In a van, jolts of 5 g push twenty plug-in cards forward out of their sockets with 15 N each. One part must hold them all and yet let a technician free them without taking it off.

Three M3 threads lie in the upright front face of a steel deck, at x 0 and ±126 mm; take the middle one as datum. The cards stand at a pitch of 13.5, from x -128 to 128. They slide on a surface 10.5 above the threads, their lower edges end up 10.9 above, and their front edges stop 0.7 behind the deck's face. Signal leads hang 13 ahead of that face.

The answer is a bar that slides up in front of the cards and is clamped there. It is 280 long, so it covers the end cards. Raised, its top stands 16 above the screws and overlaps the cards by about 5 mm. Three upright slots let it drop 7.5, to 8.5 above the screws, clear below the sliding surface.

The cards load it with 15 / 13.5 = 1.1 N/mm, which bends it most at the middle screw: 1.1 × 126² / 8 = 2,200 N·mm. A flat strip of 1.5 mm steel, weakened there by its slot, would see over 500 N/mm² and give way. A lip bent forward to a depth of 11 brings that down to about 50 N/mm² and stays clear of the leads. It also gives fingers an edge to pull.

Laser cutting, one bend and zinc plating make it.

The part in OpenSCAD (millimetres):

```openscad
// Retaining bar. Drawn up, in front of the cards; its slots let it drop below the deck.

$fn = 96;

T = 1.5;
BEND_R = 2;
CLEAR_3 = 3.4;
DECK_SCREW_X = [for (k = [-3:3]) 42 * k];
BAR_L = 280;
BAR_Z = [-6, 16];  // heights from its screws
BAR_LIP = 11;
BAR_TRAVEL = 7.5;
eps = 0.01;

// Quarter arc about the centre of the bend, from angle a to angle b
function bend(r, a, b) = [
    for (i = [0 : $fn / 4])
        let (t = a + (b - a) * i / ($fn / 4))
        [-BEND_R - T + r * cos(t), BAR_Z[1] - BEND_R - T + r * sin(t)]
];

module bar() {
    rotate([90, 0, 90])
        linear_extrude(BAR_L, center = true)
            polygon(concat(
                [[0, BAR_Z[0]]],
                bend(BEND_R + T, 0, 90),
                [[-BAR_LIP, BAR_Z[1]], [-BAR_LIP, BAR_Z[1] - T]],
                bend(BEND_R, 90, 0),
                [[-T, BAR_Z[0]]]
            ));
}

module slots() {
    for (i = [0 : 3 : len(DECK_SCREW_X) - 1])
        translate([DECK_SCREW_X[i], eps, 0])
            rotate([90, 0, 0])
                linear_extrude(T + 2 * eps)
                    hull()
                        for (z = [0, BAR_TRAVEL])
                            translate([0, z])
                                circle(d = CLEAR_3);
}

difference() {
    bar();
    slots();
}
```
